This shaft carries a worm gearbox and passes its torque to the gear that tilts a casting ladle. Measured along the shaft from the gearbox's middle, the gearbox's hollow hub (18 mm bore, 6 mm key) runs from −39 to +39 mm. A 17 × 40 × 12 ball bearing starts at +40.5, behind a 1.5 mm shim, and a 25 × 52 × 15 one ends at −71. The driven gear has 60 teeth of module 2.5, stands 100 mm away and lies between −66 and −44.

A clutch limits the torque to 40 N m; 20 N m is normal. The shaft turns at about 24 rpm, reverses each cycle and runs greased. Gearbox and small bearing slide on from the same end. We build 200 a year.

At 100 mm centres a 60-tooth gear of module 2.5 needs a 20-tooth pinion. Its root is 43.75 mm across, well above the shaft, so teeth and shaft are one piece and need no second key.

It is turned from 16MnCr5, hobbed, and case-hardened 0.5 mm deep on the teeth, which meet three times as often as the gear's. At the clutch's limit they carry 40 / 0.025 = 1.6 kN. They are 25 mm wide, so they overlap the gear at both ends. The 30 mm collars beside them lie below the root and let the hob run out.

From the teeth the shaft steps down to 18 and then 17 mm, so gearbox, shim and bearing slide on in turn; the hub stops against the collar. The weakest section is under the 3.5 mm keyway. Counted as a 14.5 mm bar it sees 67 MPa from the torque alone. The bearing seats are ground.

The model, in build123d:

```python
"""Cup pinion."""

import math
from build123d import *

def tan(angle):
    return math.tan(math.radians(angle))


RIGHT = (0, 90, 0)


def steps(z, *runs, edge=0.5, inside=False):
    """Half the outline of a turned piece as (radius, z), from z upward through runs (diameter, end[, chamfer]).
    Ends and shoulders are chamfered; the edges of narrow grooves stay sharp."""
    sign, starts = -1 if inside else 1, [z, *(run[1] for run in runs)]
    size = [-math.inf, *(sign * run[0] / 2 for run in runs), -math.inf]
    groove = [False, *(run[1] - starts[k] <= 3 and size[k + 1] < min(size[k], size[k + 2]) for k, run in enumerate(runs)), False]
    points = []
    for k, (d, end, *own) in enumerate(runs):
        r, c = d / 2, own[0] if own else edge
        low, high = (size[k + 1] - size[n] >= 1.5 * c and not groove[n] for n in (k, k + 2))
        points += [(r - sign * c, starts[k]), (r, starts[k] + c)] if low and c else [(r, starts[k])]
        points += [(r, end - c), (r - sign * c, end)] if high and c else [(r, end)]
    return points


KEYS = {4: (4, 2.5, 1.8), 5: (5, 3, 2.3), 6: (6, 3.5, 2.8), 8: (7, 4, 3.3), 16: (10, 6, 4.3)}  # DIN 6885 by width: height, depth in shaft, in hub
BALL_BEARINGS = {3203: (17, 40, 17.5, 25), 6005: (25, 47, 12, 32), 6203: (17, 40, 12, 24.4), 6205: (25, 52, 15, 33.6)}  # bore, outside, width, inner ring
SEAT = 0.012
CASE_DEPTH = 273
SPUR_MODULE, SPUR_CENTRES, BACKLASH = 2.5, 100, 0.1
CUP_PINION_TEETH = 20
ARM_COUNTER, CUP_COUNTER = (Pos(x, math.sqrt(SPUR_CENTRES**2 - x**2), z) for x, z in ((-25, -84), (-6, -202)))  # each countershaft, in its worm's plane
JOURNAL, COLLAR = 25, 30
GEARBOX_HUB = (18, 30, 78)
GEARBOX_KEY = (GEARBOX_HUB[0], 6, 56, 0)
GEARBOX_SHIM, GEARBOX_SEAT = (17, 24, 1.5), (GEARBOX_HUB[0] - 0.01, GEARBOX_HUB[2] / 2 - 0.5)  # the seat's diameter and its end
CUP_PINION, CUP_JOURNAL, CUP_NECK = (-68, -43), -CASE_DEPTH - CUP_COUNTER.position.Z, GEARBOX_HUB[2] / 2 + GEARBOX_SHIM[2]  # the teeth's ends; where the two bearings begin
CUP_COUNTERSHAFT = (
    steps(
        CUP_JOURNAL - BALL_BEARINGS[6205][2], (JOURNAL + SEAT, CUP_JOURNAL), (COLLAR, CUP_PINION[0]), (SPUR_MODULE * (CUP_PINION_TEETH + 2), CUP_PINION[1]), (COLLAR, -GEARBOX_HUB[2] / 2),
        (*GEARBOX_SEAT, 0.3), (BALL_BEARINGS[6203][0] + SEAT, CUP_NECK + BALL_BEARINGS[6203][2]),
    ),
    [],
)


def section(profile):
    """The half section of a turned piece, in the XZ plane."""
    outside, inside = profile
    inside = inside or [(0, outside[0][1]), (0, outside[-1][1])]
    if inside[0][1] > outside[0][1]:  # a blind bore
        inside = [(0, outside[0][1]), *inside]
    with BuildSketch(Plane.XZ) as half:
        Polygon(*outside, *inside[::-1], align=None)
    return half.sketch


def key_seat(key):
    """Where a key lies: on the +x side of its shaft, with its length along z."""
    shaft, width, _, middle = key
    return Location((shaft / 2 - KEYS[width][1], 0, middle), RIGHT)


def keyway(key, turn=0):
    with BuildSketch(Plane(Rot(0, 0, turn) * key_seat(key))) as slot:
        SlotOverall(key[2], key[1])
    return slot.sketch


def tooth_gaps(module, teeth, shift, z):
    """The gaps between involute teeth of 20 degrees; a tooth points along +x."""
    pitch, pressure = module * teeth / 2, math.radians(20)
    base, root, tip = pitch * math.cos(pressure), pitch - module * (1.25 - shift), pitch + module * (1.2 + shift)
    half = (math.pi / 2 + 2 * shift * tan(20) - BACKLASH / module) / teeth + math.tan(pressure) - pressure

    def flank(r, side):
        roll = math.acos(min(base / r, 1))
        angle = math.pi / teeth + side * (math.pi / teeth - half + math.tan(roll) - roll)
        return r * math.cos(angle), r * math.sin(angle)

    start = max(base, root)
    radii = [start + (tip - start) * (k / 5) ** 1.5 for k in range(6)]
    with BuildSketch() as gap:
        with BuildLine():
            for side in (-1, 1):
                Spline(*[flank(r, side) for r in radii])
                if start > root:
                    Line(flank(root, side), flank(start, side))
            RadiusArc(flank(root, -1), flank(root, 1), -root)
            Line(flank(tip, -1), flank(tip, 1))
        make_face()
    with BuildSketch(Plane.XY.offset(z)) as gaps:
        with PolarLocations(0, teeth):
            add(gap.sketch)
    return gaps.sketch


profile = CUP_COUNTERSHAFT
teeth = CUP_PINION_TEETH
shift = 0
span = CUP_PINION
key = GEARBOX_KEY

with BuildPart() as shaft:
    revolve(section(profile), Axis.Z)
    extrude(tooth_gaps(SPUR_MODULE, teeth, shift, span[0]), span[1] - span[0], mode=Mode.SUBTRACT)
    extrude(keyway(key), key[1], mode=Mode.SUBTRACT)

result = shaft.part
```
